The first gear of a small servo sits straight on the motor's shaft. Take the motor's front face as z = 0. The shaft is knurled, 1.5 mm across, and ends at z = 4.2 mm. A nose of 4 mm round the shaft ends at z = 1 mm.

The pinion drives a hardened steel wheel of 48 teeth: module 0.3, 20 degrees, profile shift −0.4, 8.55 mm away, between z = 2.65 and 3.85 mm. Its teeth are cut 0.06 mm thinner, which gives the pair its backlash. The reduction is 16:3. The housing leaves a round space 4.5 mm across, up to z = 4.8 mm.

Torque is 27 mN m at a stall, and speed 18,200 rpm without load. The gears run in grease, from −15 to 70 °C. We build 3,000 servos a year.

A 16:3 reduction from 48 teeth means 9 teeth. So few would be badly undercut, so the profile is shifted by +0.4. That matches the wheel's −0.4 and keeps the centre distance at 8.55 mm. The tips come to 3.54 mm, clear of the 4.5 mm space.

The tooth force is only 27 / 1.35 = 20 N, but this gear turns fastest. I use 42CrMo4, hobbed from a turned blank and hardened right through, because the ring under the teeth is only about 0.37 mm thick.

The bore is drawn at 1.45 mm and presses on the knurl, so no screw or hub is needed. A general tolerance of ±0.05 mm could leave it loose, so the bore must measure 1.45 to 1.485 mm after hardening; the knurl is then 0.015 to 0.05 mm larger. With its end flush with the shaft's, a length of 1.8 mm covers the wheel's 1.2 mm with some over at both sides, which allows for the motor's position.

The model, in OpenSCAD:

```openscad
// Motor pinion. z = 0 is its end toward the motor, 2.4 mm in front of the motor's face.

$fn = 96;

PRESSURE_ANGLE = 20;
MOTOR_PINION_MODULE = 0.3;
MOTOR_PINION_TEETH = 9;
MOTOR_PINION_SHIFT = 0.4;
MOTOR_PINION_BACKLASH = 0;
MOTOR_PINION_L = 1.8;
MOTOR_PINION_BORE = 1.45;  // on the knurl

eps = 0.01;

pitch = MOTOR_PINION_MODULE * MOTOR_PINION_TEETH / 2;
tip_d = MOTOR_PINION_MODULE * (MOTOR_PINION_TEETH + 2 + 2 * MOTOR_PINION_SHIFT);

function polar(radius, angle) = radius * [cos(angle), sin(angle)];

function involute(a) = tan(a) * 180 / PI - a;

// Half the angle that a tooth spans at this radius.
function half_tooth(radius) =
    let (thickness = MOTOR_PINION_MODULE * (PI / 2 + 2 * MOTOR_PINION_SHIFT * tan(PRESSURE_ANGLE))
                     - MOTOR_PINION_BACKLASH)
    thickness / (2 * pitch) * 180 / PI + involute(PRESSURE_ANGLE)
    - involute(acos(min(1, pitch * cos(PRESSURE_ANGLE) / radius)));

// Arc from a through b to c in n steps, without its last point.
function arc(a, b, c, n) =
    let (
        u = b - a,
        v = c - a,
        centre = a + [v.y * (u * u) - u.y * (v * v), u.x * (v * v) - v.x * (u * u)] / (2 * cross(u, v)),
        p = a - centre,
        q = c - centre,
        from = atan2(p.y, p.x),
        sweep = atan2(cross(p, q), p * q)
    )
    [for (i = [0 : n - 1]) centre + polar(norm(p), from + sweep * i / n)];

// Involute outline with a tooth on +x.
module teeth() {
    outer = tip_d / 2;
    inner = outer - 2.25 * MOTOR_PINION_MODULE;
    start = pitch * cos(PRESSURE_ANGLE);
    middle = (start + outer) / 2;
    step = 360 / MOTOR_PINION_TEETH;

    function flank(r, side, k) = polar(r, k * step + side * half_tooth(r));

    polygon([
        for (k = [0 : MOTOR_PINION_TEETH - 1])
            each concat(
                [flank(inner, -1, k)],
                arc(flank(start, -1, k), flank(middle, -1, k), flank(outer, -1, k), 16),
                arc(flank(outer, -1, k), polar(outer, k * step), flank(outer, 1, k), 4),
                arc(flank(outer, 1, k), flank(middle, 1, k), flank(start, 1, k), 16),
                [flank(start, 1, k)],
                arc(flank(inner, 1, k), polar(inner, (k + 0.5) * step), flank(inner, -1, k + 1), 8)
            )
    ]);
}

module pinion() {
    difference() {
        linear_extrude(MOTOR_PINION_L) teeth();
        translate([0, 0, -eps])
            cylinder(d = MOTOR_PINION_BORE, h = MOTOR_PINION_L + 2 * eps);
    }
}

pinion();
```
